Where the timing link of a grapple meets its jaw, a hardened pin of 24.92 mm turns in each of the link's two feet. We need the bearing sleeve for that joint.

The foot is 25 mm thick and bored to 30 mm. Grease arrives through a drilling in the foot, 7.5 mm from its outer face, and the sleeve may end up at any angle to it. The joint swings about 70 degrees with every grip.

In an even grip it carries almost nothing. When one jaw hits a stone, up to 55.5 kN comes on each foot at once. Grit gets at the ends. The running bore should finish at 25.00 mm once the sleeve is in place. That makes 240 sleeves a year.

The load comes as a shock: 55.5 kN / (25 × 25 mm) = 89 MPa on a slow, greased joint with grit about. The answer is a hardened steel sleeve, turned from 42CrMo4 hollow bar, hardened and ground. It is kept a little softer than the pin.

It fills the foot's whole 25 mm, since any length given away raises the pressure. The outside is 30.04 mm, a press fit in the 30 mm seat. Pressing closes the bore by about 0.03 mm, so it is ground to 25.03 mm and ends at size.

The grease groove runs round the outside, 4 mm wide and 0.7 mm deep, level with the drilling in the foot. Grease therefore finds the single 3 mm hole however the sleeve is turned, and no groove cuts into the running bore. Chamfers of 0.5 mm at all edges lead in the sleeve and the pin.

The model, in CadQuery:

```python
"""Short bush."""

import cadquery as cq

LEAD = 0.5  # lead-in chamfer
PIN_D = 25
BUSH_D = 30
BUSH_TIGHT = 0.04
BUSH_CLOSES = 0.03  # pressing a bush in closes its bore by this much, to the pin's size, H7
GREASE_AT, GREASE_W, GREASE_DEEP, GREASE_HOLE = 7.5, 4, 0.7, 3
ARM_T = 15
LINK_COLLAR_L = 10


def section(points):
    """A turned piece's half section through (diameter, z), for revolving about Z."""
    return cq.Workplane("XZ").polyline([(d / 2, z) for d, z in points]).close()


def ring_section(bore, outside, length, edge=LEAD, mouth=LEAD):
    return section([(bore + 2 * mouth, 0), (outside - 2 * edge, 0), (outside, edge), (outside, length - edge),
                    (outside - 2 * edge, length), (bore + 2 * mouth, length), (bore, length - mouth), (bore, mouth)])


pin_d = PIN_D
seat_d = BUSH_D
length = ARM_T + LINK_COLLAR_L

outside = seat_d + BUSH_TIGHT
sleeve = ring_section(pin_d + BUSH_CLOSES, outside, length).revolve(360, (0, 0, 0), (0, 1, 0))

grease_groove = (
    cq.Workplane("XY", origin=(0, 0, GREASE_AT))
    .circle(outside / 2)
    .circle(outside / 2 - GREASE_DEEP)
    .extrude(GREASE_W / 2, both=True)
)
grease_hole = cq.Workplane("YZ", origin=(0, 0, GREASE_AT)).circle(GREASE_HOLE / 2).extrude(outside / 2)

result = sleeve.cut(grease_groove).cut(grease_hole)
```
